We need a removable pin that joins a wheel's swing arm to its bracket under a delivery robot. A second copy, higher up in the same bracket, carries the rubber sleeve that stops the arm's travel.

Measured along the pin, the bracket's two 3 mm cheeks are 43.7 mm apart over their outsides, with 10 mm reamed holes countersunk 0.5 mm. Between them sits the arm with two plastic bushes, 10.04 mm bore, centred 13.5 mm either side of the middle. The sleeve has a 10 mm bore and is 37 mm long.

The arm swings about 18 degrees in all. The worst load is 700 N at each bush, in opposite directions, as the wheel sits to one side. Wheel screws turn 5 mm outside the outer cheek; the inner side is free. The wheel and its motor are off whenever a pin goes in or out.

The pin lies 45 mm above wet, mopped floors and gets no grease. It must come out with hand tools. 1,200 a year.

A round pin with a head on one end and a clip on the other goes in from the wheel's side, with the wheel off, and comes out the same way without a press. It is turned and parted from bar. Stainless 303 cuts freely and stands mop water without a coating that would change its fit in the bushes.

The shank is 9.97 mm, a slip fit in cheeks and bushes. The opposed 700 N loads give 464 N at each cheek; over 6.85 mm to the bush's middle that is 3.2 N m, or 33 MPa in the shank.

The head is 14 mm across and only 2.5 mm thick, which leaves 2.5 mm to the turning screws. A relief of 9.6 mm under it lets it seat flat. The groove, 8 mm in diameter and 1.05 wide for a standard E-clip, starts 44 mm from the head: 0.3 mm more than the bracket. A 1 mm chamfer leads the tip through the bushes.

The model, in OpenSCAD:

```openscad
// Arm pin. z = 0 is the head's seat on the outer cheek, and z points to the tip.

$fn = 96;

pin_d = 10;
pin_play = 0.03;
pin_head = 14;
pin_head_t = 2.5;
groove_d = 8;
groove_w = 1.05;
pin_tip = 2.5;
pin_lead_in = 1;
relief_d = 9.6;  // under the pin's head
relief_w = 0.9;
bracket_w = 43.7;
pin_grip = bracket_w + 0.3;

pin_r = (pin_d - pin_play) / 2;
pin_end = pin_grip + groove_w + pin_tip;
pin_profile = [
    [0, -pin_head_t],
    [pin_head / 2, -pin_head_t],
    [pin_head / 2, 0],
    [relief_d / 2, 0],
    [relief_d / 2, relief_w],
    [pin_r, relief_w],
    [pin_r, pin_grip],
    [groove_d / 2, pin_grip],
    [groove_d / 2, pin_grip + groove_w],
    [pin_r, pin_grip + groove_w],
    [pin_r, pin_end - pin_lead_in],
    [pin_r - pin_lead_in, pin_end],
    [0, pin_end]
];

rotate_extrude()
    polygon(pin_profile);
```
